- Draws a filter funnel down onto its base by hand, while the funnel itself does not turn. It stays on the funnel when the funnel is lifted off.
- Datum: the top of the base's rim, on which the funnel lands.
- Base: 304, external M60 thread, three starts, 2 mm pitch, 6 mm lead, from the datum to 6 mm below it. Under that the base is 50 mm across or less.
- Funnel: 57.8 mm spigot up to a 65 mm flange, whose underside is at 5.7 mm.
- Snap ring in the spigot: flat wire 1 mm thick, 60.4 mm outside when free, top face at 3 mm. It can close flush with the spigot.
- Torque 2 N m, roughly handled 5 N m, which pulls with about 500 N.
- Runs dry. Ethanol, steam at 121 °C.
- 3,000 a year.

Four zones inside one plain ring do the work. At the top a 58 mm lip overhangs the snap ring by 1.2 mm and pulls on it. Below the lip is a 60.4 mm groove in which the snap ring sits. Then come 6 mm of thread, one full lead, so a single turn frees the funnel. The lowest 3.5 mm is a plain 60.4 mm mouth that centres the ring on the base before the thread bites; it is too short to stop the ring tilting, so the ring has to be set down level.

The ring is pushed onto the funnel from below, so the lip's upper edge has a 1.4 mm ramp that closes the snap ring as it passes.

I turn it from 304 and polish it. It is 65 mm across, flush with the flange, and 15 mm high, which leaves 0.2 mm under the flange so that it spins freely. The wall is 2.3 mm at the mouth. The outside is smooth and easy to wipe; whether a wet glove can put 2 N m into it has to be tested. Ring and base are both 304, which can gall on itself when dry. At 500 N the thread's flanks, about 300 mm² of them, carry under 2 MPa, well below the 14 MPa or so at which that starts, but grit or a crossed start could still seize them, so the pair needs a wear test.

The model, in CadQuery:

```python
"""Lock ring. Its lower face is at z = 0 and the brief's datum at THREAD_TOP, 9.5 mm up; RIM_TOP and LOCK_Z count from a level lower on the base."""

from math import radians, tan
import cadquery as cq

EDGE = 0.5  # chamfer on handled edges
BREAK = 0.2  # the thread's cut reaches this far past the bore, on diameter
LEAD_IN = 0.9  # chamfer at the start of a thread
RIM_TOP = 22.5
LOCK_D = 60
LOCK_PITCH = 2
LOCK_STARTS = 3
LOCK_LEAD = LOCK_STARTS * LOCK_PITCH
LOCK_FLAT = LOCK_PITCH / 8
LOCK_Z, COUPLING_D, LOCK_H = 13, 65, 15
LOCK_CLEAR_D, LIP_D, LIP_Z, LIP_RAMP = 60.4, LOCK_D - LOCK_PITCH, 12.5, 1.4  # the ramp closes the snap ring as the lock ring is pushed on
THREAD_TOP = RIM_TOP - LOCK_Z
THREAD_START = THREAD_TOP - LOCK_LEAD


def turned(*corners):
    """Revolves a closed outline of (diameter, z) corners about the z axis."""
    outline = [(d / 2, z) for d, z in corners]
    return cq.Workplane("XZ").polyline(outline).close().revolve(360, (0, 0, 0), (0, 1, 0))


def lock_thread(body, root_d, mouth_d, z):
    """Cuts all starts of the spin lock's 60 degree thread, for one lead upward from a groove that crosses +x at z."""
    half = LOCK_FLAT / 2 + abs(mouth_d - root_d) / 2 * tan(radians(30))
    corners = [(root_d / 2, -LOCK_FLAT / 2), (root_d / 2, LOCK_FLAT / 2), (mouth_d / 2, half), (mouth_d / 2, -half)]
    helix = cq.Wire.makeHelix(LOCK_LEAD, LOCK_LEAD, root_d / 2)
    one_turn = cq.Workplane("XZ").polyline(corners).close().sweep(cq.Workplane(obj=helix), isFrenet=True)
    for k in range(-LOCK_STARTS, LOCK_STARTS + 1):
        body = body.cut(one_turn.translate((0, 0, z + k * LOCK_PITCH)))
    return body


# Spins on the funnel's foot and draws it onto the base, while the funnel is held still on the membrane.
ring = turned(
    (COUPLING_D - 2 * EDGE, 0),
    (COUPLING_D, EDGE),
    (COUPLING_D, LIP_Z),
    (LOCK_CLEAR_D, LIP_Z),
    (LOCK_CLEAR_D, THREAD_TOP),
    (LIP_D, THREAD_TOP),
    # A plain mouth centres the ring before its thread bites.
    (LIP_D, THREAD_START + LEAD_IN),
    (LOCK_CLEAR_D, THREAD_START),
    (LOCK_CLEAR_D, EDGE),
    (LOCK_CLEAR_D + 2 * EDGE, 0),
)
ring = lock_thread(ring, LOCK_D, LIP_D - BREAK, THREAD_START + LOCK_PITCH / 2)

lip = turned(
    (LIP_D, LIP_Z),
    (COUPLING_D, LIP_Z),
    (COUPLING_D, LOCK_H - EDGE),
    (COUPLING_D - 2 * EDGE, LOCK_H),
    (LIP_D + 2 * LIP_RAMP, LOCK_H),
    (LIP_D, LOCK_H - LIP_RAMP),
)

result = ring.union(lip)
```
